- Keeps a motor's rotor at its distance from the front shaft bearing.
- The shaft is 12.01 mm in diameter here.
- On one side is the inner ring of a 6001 bearing, whose face reaches to about 17 mm diameter. On the other side, 3.5 mm away, is the face of the rotor core.
- A fixed circlip, 23.8 mm inside, surrounds the bearing end and must not be touched.
- The rotor core is pressed along the shaft until it stops here, so the pressing force goes through this part.
- Up to 2,992 rpm, around 80 °C, dry.
- One per motor, 500 a year.

Its length is its job: 3.5 mm, faced on both ends so that the rotor stops square and its magnets line up with the stator.

The outside is 16 mm. That stays on the bearing's inner ring, so it can't rub the outer ring, and it leaves 3.9 mm to the circlip. The bore of 12.1 mm slides over the shaft without a press, since the rotor and bearing on either side hold it.

The smaller of the two faces that pass the pressing force has about π/4 × (15.4² − 12.7²) = 60 mm² inside its chamfers. Steel suits that better than a softer metal. I turn it from C45 bar. The bearing end has 0.3 mm chamfers; the other end stays square for full contact with the core.

The part in build123d (millimetres):

```python
"""Rotor spacer."""

from build123d import *

EDGE = 0.3
SPACER = (12.1, 16, 3.5)


def corners(outline):
    """An outline as (radius, z), with its chamfers cut."""
    plain, out = [Vector(c[0] / 2, c[1]) for c in outline], []
    for k, (corner, here) in enumerate(zip(outline, plain)):
        if len(corner) > 2 and corner[2]:
            out += [here + (plain[j % len(plain)] - here).normalized() * corner[2] for j in (k - 1, k + 1)]
        else:
            out.append(here)
    return [(p.X, p.Y) for p in out]


def half_section(outline):
    with BuildSketch(Plane.XZ) as sketch:
        Polygon(*corners(outline), align=None)
    return sketch.sketch


ROTOR_SPACER = [(SPACER[0], 0, EDGE), (SPACER[1], 0, EDGE), (SPACER[1], SPACER[2]), (SPACER[0], SPACER[2])]

with BuildPart() as spacer:
    revolve(half_section(ROTOR_SPACER), Axis.Z)

result = spacer.part
```
